The free end of a ball screw needs support inside the hollow rod that the screw drives. The rod's honed bore is 100 mm and slides past at 100 mm/s while the screw turns at 300 rpm, carrying about 240 N of its own weight here. The part sits on the screw's 49.96 mm tip, clamped over 24 mm between a shaft nut 70 mm across in front and a steel stop ring 92 mm across behind. Air must get past it as the rod moves, and it is greased only at assembly; 120 are made yearly.

Sliding and turning in a honed steel bore at about 1.6 m/s calls for a bearing metal, so I turn the part from phosphor bronze tube. At 99.7 mm it has 0.15 mm of play a side. The load is small: 240 N on some 13 mm of bearing length is under 0.2 MPa. A groove 6 mm wide and 2 mm deep round the middle stores the grease.

The moving bore displaces 7,854 mm² x 100 mm/s, or 0.79 litres a second. Three 6 mm vents pass that at about 9 m/s. They lie on an 82 mm circle, outside the 70 mm nut. The stop ring would cover them at the other end, so the rim is only 21 mm long and a boss 70 mm across and 3 mm high holds the ring away.

CAD program (OpenSCAD, mm):

```openscad
// Tip bush.

$fn = 192;

EDGE = 1;  // lead-in of bores, spigots and shaft ends
TIP_D = 50;
TIP_BUSH_D = 99.7;
TIP_BUSH_L = 24;
VENTS = 3;
VENT_D = 6;
VENT_PCD = 82;
TIP_GROOVE_W = 6;  // it holds grease for the rod's honed bore
TIP_GROOVE_H = 2;
TIP_BOSS_D = 70;  // it keeps the stop ring off the bush's vents
TIP_BOSS_L = 3;
TIP_BOSS_EDGE = 0.5;

TIP_RIM_L = TIP_BUSH_L - TIP_BOSS_L;
eps = 0.01;

module bolt_circle(pcd, count, start = 0) {
    for (k = [0 : count - 1])
        rotate([0, 0, start + 360 * k / count])
            translate([pcd / 2, 0, 0])
                children();
}

// The section of the turned piece: x is the radius, y the height.
module half_section() {
    bore = TIP_D / 2;
    rim = TIP_BUSH_D / 2;
    boss = TIP_BOSS_D / 2;
    floor_r = rim - TIP_GROOVE_H;
    groove_start = (TIP_RIM_L - TIP_GROOVE_W) / 2;
    groove_end = groove_start + TIP_GROOVE_W;

    polygon([
        // rim, with its groove
        [rim - EDGE, 0],
        [rim, EDGE],
        [rim, groove_start],
        [floor_r, groove_start],
        [floor_r, groove_end],
        [rim, groove_end],
        [rim, TIP_RIM_L - EDGE],
        [rim - EDGE, TIP_RIM_L],
        // boss
        [boss, TIP_RIM_L],
        [boss, TIP_BUSH_L - TIP_BOSS_EDGE],
        [boss - TIP_BOSS_EDGE, TIP_BUSH_L],
        // bore
        [bore + EDGE, TIP_BUSH_L],
        [bore, TIP_BUSH_L - EDGE],
        [bore, EDGE],
        [bore + EDGE, 0]
    ]);
}

difference() {
    rotate_extrude()
        half_section();
    bolt_circle(VENT_PCD, VENTS, 30)
        translate([0, 0, -eps])
            cylinder(d = VENT_D, h = TIP_RIM_L + 2 * eps);
}
```
